Four M6 bolts hold a cargo aeroplane's body up to its wing. At each one we need a piece that takes the bolt's pull into the body's side frame.

Datum is the bolt axis. The frame is an upright 3 mm sheet with its inner face 15.5 mm outboard. It has two slots, each 14.2 mm long and 6.2 mm high, centred 15 mm ahead of and behind the axis. A 12 mm washer presses on your piece from below. A packing block, 30.8 mm across and 30 mm fore and aft, lies on top, centred on the bolt.

The worst pull is 220 N upward, when the emergency parachute opens. We build 120 a year.

The bolt pulls 15.5 mm inboard of the frame, so this is a short bracket that must lift the frame without tearing it. I cut it by laser from 6 mm plywood, which fills the slots' height with 0.2 mm to spare.

Two tenons, 14 mm long, pass through the frame's full 3 mm. If they took the whole moment alone, 220 x 15.5 = 3,410 N mm on a section 28 mm wide and 6 mm thick gives 20 MPa. Bearing on the frame is 220 / (28 x 3) = 2.6 MPa.

In plan the piece grows from 30 mm, the block's length, to 44 mm at the frame. That brings the full width of both tenons into the body of the cleat. The bolt hole is 6.6 mm, so the bolt finds its nut in the wing without binding here.

The part in CadQuery (millimetres):

```python
"""Wing cleat. The wing bolt's washer bears on it, and its two tenons lift the side frame. Its origin is the bolt."""

import cadquery as cq

RIGHT, LEFT = -1, 1
SIDES = (RIGHT, LEFT)
PLY = 3
BOLT_BLOCK = (31, 30, 6)
CLEAT = 44
CLEAT_TENON = 14

CLEAT_TENONS = [way * (CLEAT - CLEAT_TENON) / 2 for way in SIDES]

half = BOLT_BLOCK[0] / 2
result = (
    cq.Workplane("XY")
    .polyline([(-half, -BOLT_BLOCK[1] / 2), (half, -CLEAT / 2), (half, CLEAT / 2), (-half, BOLT_BLOCK[1] / 2)])
    .close()
    .moveTo(0, 0)
    .circle(6.6 / 2)
    .extrude(BOLT_BLOCK[2])
    .pushPoints([(half + PLY / 2, y) for y in CLEAT_TENONS])
    .rect(PLY, CLEAT_TENON)
    .extrude(BOLT_BLOCK[2])
)
```
